- Job: make the two parallel tubes of a drone arm bend as one beam, next to the arm's folding joint.
- Each carbon tube, 50 mm across, ends in an aluminium sleeve 53 mm across. The axes are 110 mm apart.
- The tie sits at the sleeves' open ends, where the tubes come out. It must find its place along them without a jig.
- Load: the tubes try to slide past each other with up to 2.8 kN along the arm.
- Open air, rain and vibration.
- Two per arm, 800 a year.

Sliding tubes load the link between them in bending, so the tie needs length along the arm more than width. I mill it from 6061-T6, 24 mm long: two rings of 3.5 mm wall joined by a 25 mm web.

A 44 × 16 mm window takes weight out of the web. Each remaining wall is 4.5 mm wide and 24 mm deep in the loaded direction. It carries 1.4 kN at up to 22 mm from mid-height: 31 N m over 432 mm³ gives 71 MPa, far below the alloy's yield of about 275 MPa.

The rings are bonded on, so neither sleeve nor tube is drilled. At one end the 53 mm bore closes to 51 mm over the last 2 mm. This lip stops against the sleeve's end and sets the position, while the 50 mm tube still passes. The bore mouths are chamfered to lead the sleeves in.

The model, in FreeCAD:

```python
"""Tube tie."""

import FreeCAD as App
import Part
from FreeCAD import Vector

LEAD_IN = 0.5
TUBE_Z = 55
SLEEVE_D = 53
RING_R, WEB_WIDTH, WEB_BLEND = 30, 25, 10
WEB_WINDOW = (44, 16)
LIP, LIP_BORE = 2, 51  # stops a ring on its sleeve's end
TIE_LENGTH = 24
SIDES = (1, -1)
X = Vector(1, 0, 0)


def lead_in(diameter, mouth, inward):
    """Cutter that chamfers the mouth of a bore."""
    return Part.makeCone(diameter / 2 + LEAD_IN, diameter / 2 - LEAD_IN, 2 * LEAD_IN, mouth, inward)


def twin_rings(ring, length):
    """Two rings joined by a web."""
    web = Part.makeBox(length, WEB_WIDTH, 2 * TUBE_Z, Vector(-length / 2, -WEB_WIDTH / 2, -TUBE_Z))
    rings = [Part.makeCylinder(ring, length, Vector(-length / 2, 0, up * TUBE_Z), X) for up in SIDES]
    body = web.multiFuse(rings).removeSplitter()
    corners = [
        e for e in body.Edges
        if abs(e.CenterOfMass.x) < 0.01 and abs(abs(e.CenterOfMass.y) - WEB_WIDTH / 2) < 0.01
    ]
    return body.makeFillet(WEB_BLEND, corners)


def web_window(length):
    x = -length / 2
    r = WEB_WINDOW[1] / 2
    top = WEB_WINDOW[0] / 2
    z = top - r
    outline = [
        Part.LineSegment(Vector(x, r, -z), Vector(x, r, z)),
        Part.Arc(Vector(x, r, z), Vector(x, 0, top), Vector(x, -r, z)),
        Part.LineSegment(Vector(x, -r, z), Vector(x, -r, -z)),
        Part.Arc(Vector(x, -r, -z), Vector(x, 0, -top), Vector(x, r, -z)),
    ]
    return Part.Face(Part.Wire([c.toShape() for c in outline])).extrude(X * length)


def twin_tie(length, ring=RING_R, bore=SLEEVE_D, lip=LIP):
    part = twin_rings(ring, length).cut(web_window(length))
    for up in SIDES:
        front = Vector(length / 2, 0, up * TUBE_Z)
        back = Vector(-length / 2, 0, up * TUBE_Z)
        part = part.cut(Part.makeCylinder(bore / 2, length - lip, front, -X))
        part = part.cut(lead_in(bore, front, -X))
        part = part.cut(Part.makeCylinder(LIP_BORE / 2, lip, back, X))
        part = part.cut(lead_in(LIP_BORE, back, X))
    return part.removeSplitter()


result = twin_tie(TIE_LENGTH)
Part.show(result)
```
